A tilting cradle carries a quadcopter's camera pod between two upright cheeks, and this one joins it to the free-running axle. Relative to the tilt axis, with x aft and z up, the 8 mm axle meets its outer face at the origin with an M3 screw, two 6 mm square bars meet its inner face at (-30, 0) and (27, 0) and a 6 mm round post at (-39, 2), each with an M3 screw on its own axis. The cradle turns 40° nose-down and 70° nose-up, nothing may come lower than 35 mm below the axis, the load is about 4 N at 3 g, and the rate is 50 a year.

The limit of 35 mm shapes this plate, because its ends swing down as the cradle tilts. It reaches 44 mm ahead of the axis and 32 mm behind. With its lower edge at z = -5 there and 3 mm corners, both ends come down to about 31 mm below the axis at the ends of travel.

It is deepest round the axle, from z = -7 to 11, where the whole load of this side passes, and tapers toward the bars. All four screw holes are 3.2 mm. An 11 x 6 mm slot lies between the front bar and the axle. With only 4 N to carry, 2 mm phenolic laminate is ample. Outline, slot and holes are routed in one set-up, so the holes keep their spacing. With the same pattern in the other cheek, the bars lie parallel to the tilt axis but for the 0.1 mm each way that an M3 screw can shift in its hole.

The model, in build123d:

```python
"""Idler cheek, from the tilt axis: x aft and y up, which is the brief's z. The outer face lies on z = 0, the inner face on z = 2."""

from build123d import *

M3_CLEAR = 3.2
PLATE_T = 2
CHEEK_PLATE = [(-44, -5), (-14, -5), (-9, -7), (9, -7), (14, -5), (32, -5), (32, 5), (12, 11), (-12, 11), (-44, 8)]  # from the tilt axis
CHEEK_SLOT = (-19, 2, 11, 6)
BAR_X = (-30, 27)
CRADLE_POST_AT = (-39, 2)


def rounded(points, radius):
    """An outline with all its corners rounded."""
    turning = sum(a[0] * b[1] - b[0] * a[1] for a, b in zip(points, [*points[1:], points[0]]))
    with BuildSketch() as outline:
        Polygon(*(points if turning > 0 else points[::-1]), align=None)
        if radius:
            fillet(outline.vertices(), radius)
    return outline.sketch


CRADLE_SCREWS = [*[(x, 0) for x in BAR_X], CRADLE_POST_AT]
holes = [(0, M3_CLEAR)]

with BuildPart() as plate:
    with BuildSketch():
        add(rounded(CHEEK_PLATE, 3))
        with Locations(*CRADLE_SCREWS):
            Circle(M3_CLEAR / 2, mode=Mode.SUBTRACT)
        with Locations(CHEEK_SLOT[:2]):
            SlotOverall(*CHEEK_SLOT[2:], mode=Mode.SUBTRACT)
        for x, d in holes:
            with Locations((x, 0)):
                Circle(d / 2, mode=Mode.SUBTRACT)
    extrude(amount=PLATE_T)

result = plate.part
```
